- A long shaft carries a robot's tool-flange drive through the middle of another turning tube.
- Datum: rear tip, z = 0. The host's sleeve is DIN 5480 N17 x 1 x 15, entered blind by hand.
- Rear bearing: 17 x 30 x 7, greased, z = 53 to 60. Front bearing: the same size, in oil, z = 411 to 418.
- A 20 mm shaft seal stands at z = 401 to 407 and is fitted from the front.
- A mitre gear of 15 H6 bore sits between z = 418 and 439.5, clocked by a 5 x 5 x 16 key. It must not creep.
- The tube's bore is 24 mm between the bearings.
- Torque 15 N m in a stop, reversing; 2,700 rpm.
- 1,500 shafts a year.

Torque is small and length is large, so the shaft fills the tube as far as it safely can: 22 mm in a 24 mm bore, 1 mm clear all round. It is turned at both ends from tempered 42CrMo4 bar. The weakest place is the gear seat, where the keyseat leaves a 12 mm core. There 15 N m gives 44 MPa in shear.

The tip tapers to 9 mm and finds the host's sleeve before the splines engage. They run to z = 39, and the hob runs out into a relief behind them.

The front steps down toward the gear, so seal, front bearing and gear slide on from that end. The seal passes the 17 mm journal and climbs a cone from 19 to 20 mm onto its track, which is hardened and ground. The journals are 0.01 mm over 17 to grip the turning inner rings. The gear seat is 15.03 mm for a shrunk hub, so the key only clocks it. A circlip groove holds the rear bearing.

The part in FreeCAD (millimetres):

```python
"""Centre input shaft."""

import math
import FreeCAD as App
import Part
from FreeCAD import Vector

EDGE = 0.5
RING_FIT = 0.01
HUB_GRIP = 0.03
KEY_B = 5
KEY_L = 16
KEY_IN_SHAFT = 3
CLIP_SLOT, CLIP_GROOVE = 1.1, 16.2  # DIN 471

B6903_BORE, B6903_WIDTH = 17, 7
JOURNAL = B6903_BORE + RING_FIT  # grips a turning inner ring, m5
CENTRE_SEAL_BORE, CENTRE_SEAL_WIDTH = 20, 6
CONE = 15  # degrees: the lead-in over which a seal's lip climbs onto its track
MODULE = 2
SIDE_GEAR_Z = 47
IDLER_Z = 55
SPLINE_ANGLE, SPLINE_PLAY, HOB_RUN_OUT = 30, 0.03, 10  # the play comes off the shaft's tooth

# Involute splines after DIN 5480, module 1
W17_D, W17_TEETH = 17, 15
W17_TIP = W17_D - 0.2
W17_ROOT = W17_D - 2.4
# Of tooth and space, on the pitch circle
W17_THICKNESS = math.pi / 2 + (W17_D - W17_TEETH - 1.1) * math.tan(math.radians(SPLINE_ANGLE))

END_PLAY = 0.2
CENTRE_TIP_Y = -666
CENTRE_SPLINE_L = 39
TIP_D = 9
TIP_L = 7
CENTRE_BEARING_Y = -613
CENTRE_SEAL_AT = 55
CENTRE_D = 22
CENTRE_SHOULDER_D = 19
SMALL_FACE = 22.5
SMALL_BACK = 44
SIDE_SHAFT_D = 15
CROSS_Y = -MODULE * (SIDE_GEAR_Z + IDLER_Z)


def cone_l(small, large):
    """Length of a seal's lead-in."""
    return round((large - small) / 2 / math.tan(math.radians(CONE)))


def keyseat(d, z):
    """The cutter of a keyseat along the shaft, with its middle at z."""
    x, r, h = d / 2 - KEY_IN_SHAFT, KEY_B / 2, (KEY_L - KEY_B) / 2
    a, b = Vector(x, -r, z - h), Vector(x, -r, z + h)
    c, e = Vector(x, r, z + h), Vector(x, r, z - h)
    slot = Part.Wire([
        Part.LineSegment(a, b).toShape(),
        Part.Arc(b, Vector(x, 0, z + h + r), c).toShape(),
        Part.LineSegment(c, e).toShape(),
        Part.Arc(e, Vector(x, 0, z - h - r), a).toShape(),
    ])
    return Part.Face(slot).extrude(Vector(2 * KEY_B, 0, 0))


def flank(radii):
    """One side of a tooth gap as (radius, angle from the gap's middle), from the root's rounding out past the tip."""
    pitch_r, angle = W17_TEETH / 2, math.radians(SPLINE_ANGLE)
    base_r = pitch_r * math.cos(angle)
    space = math.pi - W17_THICKNESS + SPLINE_PLAY
    involute = lambda a: math.tan(a) - a
    half = lambda r: space / (2 * pitch_r) - involute(angle) + involute(math.acos(min(1, base_r / r)))
    return [(r, half(r)) for r in radii]


def spline(points):
    curve = Part.BSplineCurve()
    curve.interpolate(points)
    return curve.toShape()


def spline_gaps(length):
    """The gaps of a shaft; one lies along x."""
    root = W17_ROOT / 2
    side = flank([root + 0.15, root + 0.5, root + 0.9, W17_D / 2 + 0.1])
    one = [Vector(r * math.cos(a), r * math.sin(a), 0) for r, a in side]
    other = [Vector(p.x, -p.y, 0) for p in one]
    over = Vector(side[-1][0] * 1.05, 0, 0)
    outline = Part.Wire([
        spline(one),
        Part.LineSegment(one[-1], over).toShape(),
        Part.LineSegment(over, other[-1]).toShape(),
        spline(other),
        Part.Arc(other[0], Vector(root, 0, 0), one[0]).toShape(),
    ])
    gap = Part.Face(outline).extrude(Vector(0, 0, length))
    return [gap.rotated(Vector(0, 0, 0), Vector(0, 0, 1), k * 360 / W17_TEETH) for k in range(W17_TEETH)]


def on_centre(distance):
    return CROSS_Y - distance - CENTRE_TIP_Y


SMALL_KEY, SIDE_SEAT_D = (SMALL_FACE + SMALL_BACK) / 2, SIDE_SHAFT_D + HUB_GRIP
CENTRE_SHOULDER = on_centre(SMALL_BACK + B6903_WIDTH)

relief_d = W17_ROOT - 0.2
relief_end = CENTRE_SPLINE_L + HOB_RUN_OUT
clip_z = CENTRE_BEARING_Y + END_PLAY / 2 - CENTRE_TIP_Y
spring_z = CENTRE_BEARING_Y + B6903_WIDTH + EDGE - CENTRE_TIP_Y
track_z = on_centre(CENTRE_SEAL_AT + CENTRE_SEAL_WIDTH + 3)
track_edge = 0.45 * (CENTRE_D - CENTRE_SEAL_BORE) / 2
seat_z = on_centre(SMALL_BACK + EDGE)
seat_edge = 0.3
end_z = on_centre(SMALL_FACE)

# Half section as (diameter, z)
section = [
    (0, 0),
    (TIP_D, 0),
    (W17_TIP, TIP_L),
    (W17_TIP, CENTRE_SPLINE_L),
    (relief_d, CENTRE_SPLINE_L),
    (relief_d, relief_end),
    (JOURNAL, relief_end),
    (JOURNAL, clip_z - CLIP_SLOT),
    (CLIP_GROOVE, clip_z - CLIP_SLOT),
    (CLIP_GROOVE, clip_z),
    (JOURNAL, clip_z),
    (JOURNAL, spring_z),
    (CENTRE_D - 2 * EDGE, spring_z),
    (CENTRE_D, spring_z + EDGE),
    (CENTRE_D, track_z - track_edge),
    (CENTRE_D - 2 * track_edge, track_z),
    (CENTRE_SEAL_BORE, track_z),
    (CENTRE_SEAL_BORE, CENTRE_SHOULDER - cone_l(CENTRE_SHOULDER_D, CENTRE_SEAL_BORE)),
    (CENTRE_SHOULDER_D, CENTRE_SHOULDER),
    (JOURNAL, CENTRE_SHOULDER),
    (JOURNAL, seat_z - seat_edge),
    (JOURNAL - 2 * seat_edge, seat_z),
    (SIDE_SEAT_D, seat_z),
    (SIDE_SEAT_D, end_z - EDGE),
    (SIDE_SEAT_D - 2 * EDGE, end_z),
    (0, end_z),
]
points = [Vector(d / 2, 0, z) for d, z in section]
half_section = Part.Face(Part.makePolygon(points + points[:1]))

shaft = half_section.revolve(Vector(0, 0, 0), Vector(0, 0, 1), 360)
shaft = shaft.cut(spline_gaps(CENTRE_SPLINE_L))
shaft = shaft.cut(keyseat(SIDE_SHAFT_D, on_centre(SMALL_KEY)))

result = shaft
Part.show(result)
```
